The lower end of a slit valve's air cylinder needs a closure that also stops the piston. Heights are upward from the joint with the cylinder, positions from its axis.

- Cylinder face: 82 x 65 mm, with M5 threads at (±33, ±24.5).
- Bore: 61 mm, with a lead-in over its first 1.5 mm. A 3 mm air hole in its wall is centred at 7.5 and must stay open.
- Seal air at up to 0.6 MPa, which pushes down with 1.75 kN.
- Piston stop: a urethane ring, 49.5 mm outside, 41 inside and 3 thick. Its top must stand at 6.
- The piston lands with up to 0.94 kN, 750,000 times.
- One fitter carries the whole valve, so keep the weight down.
- Screw heads must not stand out below.
- 300 a year.

I mill the cap from 6061-T6 for its weight: a plate of 82 x 65 x 7 mm with a round spigot on top.

Seven millimetres is ample. Taken as a disc supported at its rim, it sees 1.24 x 0.6 x 30.5² / 7² = 14 MPa from the air. It also sinks the heads of four countersunk M5 screws, so the underside stays flat.

The spigot is 60.85 mm across, for a free fit in the 61 mm bore. It ends at 5.5 mm, half a millimetre below the edge of the air hole. Its O-ring groove runs from 2 to 4 mm, past the bore's lead-in. The groove's floor lies 1.15 mm from the bore, which squeezes 1.5 mm cord by 23%.

A recess 50 mm across and 2.5 deep holds the urethane ring. Its floor lies at 3 mm, so the ring's top comes to 6, and the piston meets urethane 0.5 mm before it could reach metal.

CAD program (CadQuery, mm):

```python
"""End cap. Heights count from its underside, 7 mm below the joint with the cylinder."""

import cadquery as cq

CLEAR = {3: 3.4, 4: 4.5, 5: 5.5, 6: 6.6, 8: 9}


def four(x, y):
    return [(x, y), (-x, y), (-x, -y), (x, -y)]


DEPTH = 65
CYLINDER_W = 82
CAP_T = 7
MOUTH_D = 61
BUMPER_SEAT = 50
BUMPER_SUNK = 2.5
CAP_SCREWS = four(33, 24.5)
CAP_SINK = 11.2
CAP_SPIGOT = (MOUTH_D - 0.15, 5.5)
CAP_GROOVE = (2, 1.15)
CAP_SEAL_Z = 10

groove, deep = CAP_GROOVE
seal_groove = (
    cq.Workplane("XY", origin=(0, 0, CAP_SEAL_Z - groove / 2))
    .circle(MOUTH_D / 2)
    .circle(MOUTH_D / 2 - deep)
    .extrude(groove)
)

cap = (
    cq.Workplane("XY")
    .box(CYLINDER_W, DEPTH, CAP_T, centered=(True, True, False))
    .faces(">Z")
    .workplane(origin=(0, 0, 0))
    .circle(CAP_SPIGOT[0] / 2)
    .extrude(CAP_SPIGOT[1])
    .faces(">Z")
    .workplane(origin=(0, 0, 0))
    .circle(BUMPER_SEAT / 2)
    .cutBlind(-BUMPER_SUNK)
    .cut(seal_groove)
    .faces("<Z")
    .workplane(origin=(0, 0, 0))
    .pushPoints(CAP_SCREWS)
    .cskHole(CLEAR[5], CAP_SINK, 90)
)

result = cap
```
